Each motor wire leaves the overload relay through one of these, so we need 600,000 a year. It joins a heater low in the case to a screw clamp.

Datum: the axis of the M4 clamp screw, and the plane that the wire is clamped on.
- The clamp plate is 9 mm wide and 8.4 mm long. Tightening torque is 1.7 N m.
- The part goes in from the heater side through a 1.5 mm plastic web, whose near face is 8.1 mm from the axis. The slot is 9.32 mm wide and 1.16 mm high. A 5.6 mm wide window under it reaches 2.6 mm below the plane.
- A fixed rib 9.25 mm from the axis, on the heater side, stops the part's push.
- The heater's upright tail, 1.2 mm nichrome, has its near side 10.5 mm from the axis. It is straight from 31.5 to 34.5 mm below the plane, and up to 1 mm off centre.

It carries 4 A in cabinet air of -20 to 55 °C, and the heater joint runs hot.

A hot wire and a screw clamp some 33 mm apart in height have to become one conductor. I stamp it from 1.2 mm brass and leave it unplated, so no tin gets into the heater's braze.

- **Thread:** the plate alone holds 1.2 / 0.7 = 1.7 turns. A drawn collar 1.2 mm high makes it 3.4. The collar is 5.2 mm across and passes the 5.6 mm window.
- **Plate:** 9 mm wide, and 4.4 mm long beyond the screw, so it backs the whole clamp plate.
- **Grip:** two saw teeth on each edge stand 0.2 mm proud. The pair deeper in the slot spans 9.4 mm in its 9.32 mm and bites 0.04 mm a side. Their slopes lead in and their steep faces resist pulling out.
- **Leg:** 5 mm wide, bent down with a 1.2 mm inside radius against the rib. It ends 35.5 mm below the plane, 1 mm past the tail's straight part. At 6 mm² it carries 4 / 6 = 0.7 A/mm².

CAD program (build123d, mm):

```python
"""Output terminal."""

from build123d import *

TOOTH = 0.2
WEB_Y = 26.5
OUT_Y = 34.6
OUT_TOP = 62.5
ROOT_Z = 22.5
POWER_T = 1.2
OUT_HALF = 4.5
LEG_Y = 24.1


def poly(*corners):
    """A closed outline; a third number is that corner's radius."""
    with BuildSketch() as sketch:
        with BuildLine():
            Polyline([c[:2] for c in corners], close=True)
        make_face()
        for u, v, radius in (c for c in corners if len(c) == 3 and c[2]):
            fillet(sketch.vertices().sort_by_distance((u, v))[0], radius)
    return sketch.face()


def disc(u, v, diameter):
    with BuildSketch() as sketch:
        with Locations((u, v)):
            Circle(diameter / 2)
    return sketch.face()


def pad(axis, start, end, outline, taper=0, within=None, mode=Mode.ADD):
    """Extrudes an outline, given in the other two axes; taper narrows it toward its end."""
    plane = {"x": Plane.YZ.offset(start), "y": Plane.XZ.offset(-start), "z": Plane.XY.offset(start)}[axis]
    way = Vector(*[(end - start) * (axis == name) for name in "xyz"])
    with BuildPart(mode=Mode.PRIVATE) as feature:
        with BuildSketch(plane):
            add(outline)
        extrude(amount=way.length, dir=way.normalized())
        if taper:
            walls = [f for f in feature.faces() if abs(f.normal_at().dot(way)) < 1e-6]
            draft(walls, Plane(plane.origin, z_dir=way), taper)
        if within:
            add(within, mode=Mode.INTERSECT)
    if mode != Mode.PRIVATE:
        add(feature.part, mode=mode)
    return feature.part


def cut(axis, start, end, outline, taper=0, within=None):
    pad(axis, start, end, outline, taper, within, Mode.SUBTRACT)


def bent_strip(plane, width, thickness, radius, *middle):
    """Sheet bent along a middle line, with an inside radius."""
    with BuildSketch(plane) as section:
        with BuildLine():
            FilletPolyline(*middle, radius=radius + thickness / 2)
        trace(line_width=thickness)
    extrude(section.sketch, amount=width / 2, both=True)


def teeth(side, edge, start):
    """Two saw teeth on a stamped edge, which keep it in its slot."""
    return [(side * (edge + rise), start + along) for rise, along in ((TOOTH, 0), (0, 1.3), (TOOTH, 1.3), (0, 2.6))]


def plate_sides(half, front, back):
    """A terminal plate's left edge from back to front, and its right edge from front to back."""
    left, right = ([*teeth(s, half, front), (s * half, back, 0.7)] for s in (-1, 1))
    return left[::-1], right


def tapped_collar(thread, thickness, height):
    """A drawn and tapped collar under a plate whose top is z = 0; together they hold three turns."""
    pad("z", -thickness, -thickness - height, disc(0, 0, thread + thickness))
    cut("z", 0, -thickness - height, disc(0, 0, thread))


OUT_LEFT, OUT_RIGHT = plate_sides(OUT_HALF, WEB_Y - OUT_Y, 4.4)
OUT_LEG = [(WEB_Y - OUT_Y + 1, -POWER_T / 2), (LEG_Y + POWER_T / 2 - OUT_Y, -POWER_T / 2), (LEG_Y + POWER_T / 2 - OUT_Y, ROOT_Z + 4.5 - OUT_TOP)]
OUT_LEG_W = 5

with BuildPart() as terminal:
    pad("z", -POWER_T, 0, poly(*OUT_LEFT, *OUT_RIGHT))
    bent_strip(Plane.YZ, OUT_LEG_W, POWER_T, POWER_T, *OUT_LEG)
    tapped_collar(4, POWER_T, 1.2)

result = terminal.part
```
